So that a robot can turn a whole circle, its end stop slides. A lug under the turntable pushes a loose block along a bar until it meets a crush tube. Design the block; 300 a year.

Heights are from the stop's mounting face, lengths from its middle. The block runs in a trough 80 mm wide with its floor at 30 mm, on a 40 mm bar centred at 68 mm. The lug is 40 mm wide, its underside is at 104 mm, and the turntable's underside is at 125 mm at its lowest. The tubes, 50 mm outside, surround the bar and end 82 mm to each side. At the robot's travel limit the lug is centred on the stop; contact with the tube must come 12 mm later.

In a crash the tube holds 135 kN. Grease and dust are present.

The length along the bar follows from the travel: 82 - 20 - 12 = 50 mm. So I saw C45 flat bar of 75 x 50 mm, with the 50 mm side along the bar. The 75 mm width leaves 2.5 mm on each side in the trough, which lets dust fall past.

The block is 92.5 mm high. It clears the floor by 0.5 mm with its bore centred on the bar, and by 0.25 mm as it hangs there; this small gap keeps it upright. It stands up to 123 mm, so the lug catches 19 mm of it and the turntable passes 2 mm above.

The lug pushes about 25 mm above the top of the bore. There the full section sees 135 kN x 25.3 mm / 31,250 mm³ = 109 MPa. Tipping is taken by the bar along the 50 mm bore, as a couple with a lever of about 33 mm: 135 kN x 45.5 mm / 33.3 mm = 184 kN. Beside the bore only 34.5 mm of width is left. Half of the tipping is still in it, less what the upper half of the tube takes about 15 mm above the bar's centre: (135 kN x 45.5 mm / 2 - 67.5 kN x 15 mm) / 14,400 mm³ = 143 MPa. The couple also pulls there with 184 kN / 1,725 mm² = 107 MPa. Together that is 250 MPa, which C45 takes without heat treatment, as it yields at about 305 MPa in this thickness.

The bore is 40.5 mm, loose enough to slide when dirty. It is the only hole, drilled in a jig, and the block is blackened.

The part in CadQuery (millimetres):

```python
"""Stop dog. z is up and the stop's bar runs along y; the origin is the block's middle, 76.75 mm above the stop's mounting face."""

import cadquery as cq

STOP_FLOOR = 30
STOP_BAR_D = 40
STOP_BAR_Z = 68
DOG_LENGTH, DOG_WIDTH, DOG_TOP, DOG_PLAY = 50, 75, 123, 0.5
DOG_HEIGHT = DOG_TOP - STOP_FLOOR - DOG_PLAY

result = (
    cq.Workplane("XY")
    .box(DOG_WIDTH, DOG_LENGTH, DOG_HEIGHT)
    .faces("<Y")
    .workplane(origin=(0, 0, 0))
    .center(0, STOP_BAR_Z - DOG_TOP + DOG_HEIGHT / 2)
    .hole(STOP_BAR_D + DOG_PLAY)
)
```
